The patient's handset for a therapy machine is a two-part housing. Design its front half. Origin at the handset's centre on the flat parting face, y up, in mm.

- Outline shared with the back half: half-width 32 at y −122, 33.5 at −32, 38.5 at −24, 44 at +100.
- Four 2.9 mm tapping screws come from behind at (±34, 85) and (±18, −110).
- A rubber keypad presses against the inside, 15.5 above the parting. Its oval keys are 12.5 × 9 at (±7.5, 23) and (±22.5, 23), and 19 × 12 at (0, 6), (±12.5, −22) and (±12.5, −42).
- Display pane 59 × 42 × 1, centred at y 56; 55 × 38 must stay visible.
- A printed foil covers the face.
- Top edge: half of a card socket, 59 wide and 19 deep in all. Bottom edge: half of an 8 mm cord grommet.
- Disinfectant, drops from bed height, 300 a year.

A thin shell with ten shaped openings, bosses and recesses is one shot in a mould but a long job on a mill, so it is injection moulded in ABS, which is tough enough for a handset that gets dropped.

The wall is 2.5 mm. With the keypad's face at 15.5 mm, that sets the depth at 18 mm. The sides have 4° of draft and an 8 mm rounded edge, and every opening faces the parting or the front, so the mould needs few moving parts.

Key openings are 0.25 mm larger all round than the keys. The pane drops into a recess from outside and rests on a ledge 2.1 mm wide, its surface 0.1 mm below the face around the foil. A 0.4 mm recess protects the foil's edge from being picked up.

Four bosses, about 6 mm across at the parting, have tapered 2.5 mm pilot holes for the screws. They are blind, so no screw shows in front.

The part in FreeCAD (millimetres):

```python
"""Handset front."""

import math

import FreeCAD as App
import Part
from FreeCAD import Vector

WALL, DRAFT = 2.5, 1.5  # mouldings
HALF_T = 18
HANDSET_DRAFT = 4
HANDSET_EDGE = 8
HANDSET_SIDE = [(32, -122, 11), (33.5, -32, 10), (38.5, -24, 10), (44, 100, 14)]  # x, y, corner radius
FOIL_INSET, FOIL_SPAN = 9.5, (-105, 85)
WINDOW_Y = 56
WINDOW_Z = HALF_T - 1.1
WINDOW_SIZE = (55, 38)
KEYS = [*[(x, 23, 12.5, 9) for x in (-22.5, -7.5, 7.5, 22.5)], (0, 6, 19, 12), *[(x, y, 19, 12) for y in (-22, -42) for x in (-12.5, 12.5)]]
HANDSET_SCREWS = [(s * x, y) for x, y in ((34, 85), (18, -110)) for s in (-1, 1)]
CARD_SOCKET = (59, 19)


def course(stations):
    """The straight legs of a line that runs round circles (x, y, r); r > 0 turns left, 0 is an end."""
    legs = []
    for (ax, ay, ar), (bx, by, br) in zip(stations, stations[1:]):
        heading = math.atan2(by - ay, bx - ax) - math.asin((br - ar) / math.hypot(bx - ax, by - ay))
        left = Vector(-math.sin(heading), math.cos(heading), 0)
        legs.append((Vector(ax, ay, 0) - left * ar, Vector(bx, by, 0) - left * br, left))
    return legs


def rounded(corners):
    """Circles for course() that round the corners (x, y, r) of a closed polyline."""
    ring = [corners[-1], *corners, corners[0]]
    out = []
    for a, b, c in zip(ring, ring[1:], ring[2:]):
        corner = Vector(b[0], b[1], 0)
        back = (Vector(a[0], a[1], 0) - corner).normalize()
        on = (Vector(c[0], c[1], 0) - corner).normalize()
        centre = corner + (back + on).normalize() * (b[2] / math.sin(back.getAngle(on) / 2))
        out.append((centre.x, centre.y, math.copysign(b[2], on.cross(back).z)))
    return out


def mirrored(half):
    """A course that is symmetric about x = 0, from its first half."""
    return [*half, *[(-x, y, r) for x, y, r in reversed(half) if x]]


def hull(circles, inset=0, z=0):
    """The wire of a closed course at height z, anticlockwise."""
    ring = [(x, y, r - inset) for x, y, r in [*circles, circles[0]]]
    legs = course(ring)
    up = Vector(0, 0, z)
    edges = []
    for (a, b, left), (c, _, left_after), (x, y, r) in zip(legs, [*legs[1:], legs[0]], ring[1:]):
        middle = Vector(x, y, 0) - (left + left_after).normalize() * r
        edges.append(Part.LineSegment(a + up, b + up).toShape())
        edges.append(Part.Arc(b + up, middle + up, c + up).toShape())
    return Part.Wire(edges)


def outline(corners, inset=0, z=0):
    """An anticlockwise polygon whose corners (x, y, r) are rounded."""
    return hull(rounded(corners), inset, z)


def peg(d, z0, z1, draft=0.0, at=(0, 0)):
    """A round boss or hole that is d across at z0 and narrows toward z1."""
    r = d / 2
    lean = abs(z1 - z0) * math.tan(math.radians(draft))
    return Part.makeCone(r, r - lean, abs(z1 - z0), Vector(at[0], at[1], z0), Vector(0, 0, z1 - z0))


def drafted(x0, x1, y0, y1, z0, z1, draft=DRAFT):
    """A block that narrows from z0 toward z1."""
    lean = abs(z1 - z0) * math.tan(math.radians(draft))
    rims = []
    for e, z in ((0, z0), (lean, z1)):
        points = [Vector(x0 + e, y0 + e, z), Vector(x1 - e, y0 + e, z), Vector(x1 - e, y1 - e, z), Vector(x0 + e, y1 - e, z)]
        rims.append(Part.makePolygon([*points, points[0]]))
    return Part.makeLoft(rims, True, True)


def window(w, h, r, z, height):
    """A block with rounded corners over the window."""
    x, y0, y1 = w / 2, WINDOW_Y - h / 2, WINDOW_Y + h / 2
    rim = outline([(x, y0, r), (x, y1, r), (-x, y1, r), (-x, y0, r)], z=z)
    return Part.Face(rim).extrude(Vector(0, 0, height))


Y = Vector(0, 1, 0)
HANDSET_PLAN = mirrored(HANDSET_SIDE)
FOIL_PLAN = mirrored([(x - FOIL_INSET, min(max(y, FOIL_SPAN[0]), FOIL_SPAN[1]), 3) for x, y, _ in HANDSET_SIDE])
HANDSET_TOP, HANDSET_BOTTOM = HANDSET_SIDE[-1][1], HANDSET_SIDE[0][1]


def handset_body(wall=0.0):
    """One half of the handset above its parting, or the room in it."""
    height = HALF_T - wall
    lean = height * math.tan(math.radians(HANDSET_DRAFT))
    body = Part.makeLoft([outline(HANDSET_PLAN, wall), outline(HANDSET_PLAN, wall + lean, height)], True, True)
    rim = [e for e in body.Edges if e.CenterOfMass.z > height - 0.001]
    return body.makeFillet(HANDSET_EDGE - wall, rim)


def handset_shell():
    shell = handset_body().cut(handset_body(WALL))
    shell = shell.cut(drafted(-CARD_SOCKET[0] / 2, CARD_SOCKET[0] / 2, HANDSET_TOP - 6, HANDSET_TOP + 2, 0, CARD_SOCKET[1] / 2))
    return shell.cut(Part.makeCylinder(4, 8, Vector(0, HANDSET_BOTTOM - 2, 0), Y))


def key_caps(play, z, height):
    caps = []
    for x, y, w, h in KEYS:
        rim = Part.Ellipse(Vector(x, y, z), w / 2 + play, h / 2 + play).toShape()
        caps.append(Part.Face(Part.Wire([rim])).extrude(Vector(0, 0, height)))
    return caps


part = handset_shell()
part = part.cut(Part.Face(outline(FOIL_PLAN, z=HALF_T - 0.4)).extrude(Vector(0, 0, 1)))
part = part.cut(window(WINDOW_SIZE[0] + 4.2, WINDOW_SIZE[1] + 4.2, 1.6, WINDOW_Z, 2))
for opening in [*key_caps(0.25, HALF_T - WALL, WALL), window(*WINDOW_SIZE, 1, HALF_T - WALL, WALL)]:
    part = part.cut(opening)
for at in HANDSET_SCREWS:
    part = part.fuse(peg(6.4, HALF_T - 1.5, 0, 0.7, at))
    part = part.cut(peg(2.5, 0, HALF_T - WALL - 0.5, 0.55, at))

result = part.removeSplitter()
Part.show(result)
```
